The load hook of a 3 t hoist has to swivel and also rock in its block. A crosshead between the block's two cheeks allows both. Heights are from the rocking axis, widths from the middle plane.

- Cheeks: 6 mm thick, inner faces at 20.5 mm, with 12.25 mm holes on the rocking axis. Retaining rings for a 12 mm shaft keep them from spreading.
- Hook shank: 18 mm, entering from below, with a 25 mm collar 1 mm under the crosshead.
- Hook nut: a 30 mm flange, 8 mm high, with a 3 mm chamfer round its top edge, carries the load. Below the flange is a spigot, 23.5 mm across and 10 mm long. The nut turns with the hook.
- The load chain passes 19.7 mm above the axis, and the nut must stay below it.
- Load: 29.4 kN; 44.1 kN at proof load without permanent set.
- Yearly need: 8,000.

The chain overhead leaves little height, so the nut sinks into the crosshead. Its seat is 7 mm above the axis, which puts the nut's top at 15 mm, 4.7 mm below the chain while the hook hangs upright. When the crosshead rocks under load, the nut's chamfered edge swings up to 19.2 mm and clears the chain by only 0.5 mm. Without the chamfer it would reach 21.2 mm and strike the chain. A slack hook can rise 1 mm before its collar meets the crosshead. The edge then swings up to √(12² + 16²) = 20 mm and strikes the chain, so the nut as drawn misses this need. Its chamfer must grow to 5 mm, which keeps the raised edge to √(10² + 16²) = 18.9 mm. A recess of 24 mm diameter, 10.5 mm deep, takes the spigot without touching its end, so the flange carries the load.

The body is 38 mm wide, to leave metal beside that recess. Across the bore, bending is about 14.7 kN × 15 mm on 640 mm³, or 345 MPa. At the root of each 12 mm trunnion it is 14.7 kN × 3.2 mm on 170 mm³, or 280 MPa. Quenched and tempered 42CrMo4 also has to carry 1.5 times this at proof load.

A drop forging gives the wide body and slim trunnions in one piece with little to turn away. The body ends 0.2 mm short of each cheek so that it rocks freely, and ring grooves lie 0.4 mm outside the cheeks. The 18.5 mm bore lets the shank swivel.

The part in build123d (millimetres):

```python
"""Bottom crosshead. The rocking axis is Z, the middle plane is z = 0, and +Y is up."""

from build123d import *

END_PLAY = 0.5
IDLER_W = 40
PIN_D = 12
CHEEK_IN, CHEEK_T = IDLER_W / 2 + END_PLAY, 6
CLIP_AT = CHEEK_IN + CHEEK_T + 0.4
HOOK_NUT_D = 30
SPIGOT_D = 23.5
SPIGOT_L = 10
HEAD_D, HEAD_BELOW, HEAD_ABOVE, HEAD_BORE, HEAD_SEAT = 38, 10, 7, 18.5, HOOK_NUT_D + 2  # crossheads
HEAD_RECESS = (SPIGOT_D + END_PLAY, SPIGOT_L + END_PLAY)
CIRCLIPS = {8: (7.6, 0.8, 1.5, 3.2, 1.2, 1.8), 12: (11.5, 1, 1.8, 3.3, 1.7, 3.3), 35: (33, 1.5, 3.9, 5.6, 2.5, 5)}
UP = (Align.CENTER, Align.CENTER, Align.MIN)


def steps(z, *lengths):
    """Outline (r, z) of a shaft from z on; each length is: diameter, where it ends, and chamfers at its start and end."""
    points = []
    for d, end, *edges in lengths:
        first, last = edges or (0, 0)
        points += [(d / 2 - first, z), (d / 2, z + first), (d / 2, end - last), (d / 2 - last, end)]
        z = end
    return list(dict.fromkeys(points))


def both_ends(half):
    return [(r, -z) for r, z in half[:0:-1]] + half[1:]


def clip_end(d, at):
    """The lengths of a pin's end with a DIN 471 groove."""
    groove, t = CIRCLIPS[d][:2]
    return (d, at), (groove, at + t + 0.1), (d, at + t + 1.8, 0, 0.5)


def turned(outline, bore=0):
    with BuildPart() as body:
        with BuildSketch(Plane.XZ):
            Polygon((bore / 2, outline[0][1]), *outline, (bore / 2, outline[-1][1]), align=None)
        revolve(axis=Axis.Z)
    return body.part


BOTTOM_HEAD = both_ends(steps(0, (HEAD_D, CHEEK_IN - 0.2), *clip_end(PIN_D, CLIP_AT)))
CENTRE_HOLE = 5
outline = BOTTOM_HEAD

with BuildPart() as head:
    add(turned(outline))
    Box(2 * HEAD_D, 2 * HEAD_BELOW, 2 * HEAD_D, mode=Mode.INTERSECT)
    with Locations(Plane.ZX.offset(HEAD_ABOVE)):
        Box(HEAD_SEAT, 2 * HEAD_D, HEAD_BELOW, align=UP, mode=Mode.SUBTRACT)
        CounterBoreHole(HEAD_BORE / 2, HEAD_RECESS[0] / 2, HEAD_RECESS[1])
    with Locations(Pos(0, 0, outline[0][1]), Rot(180, 0, 0) * Pos(0, 0, outline[0][1])):
        Cone(CENTRE_HOLE / 2, 0, CENTRE_HOLE / 2, align=UP, mode=Mode.SUBTRACT)

result = head.part
```
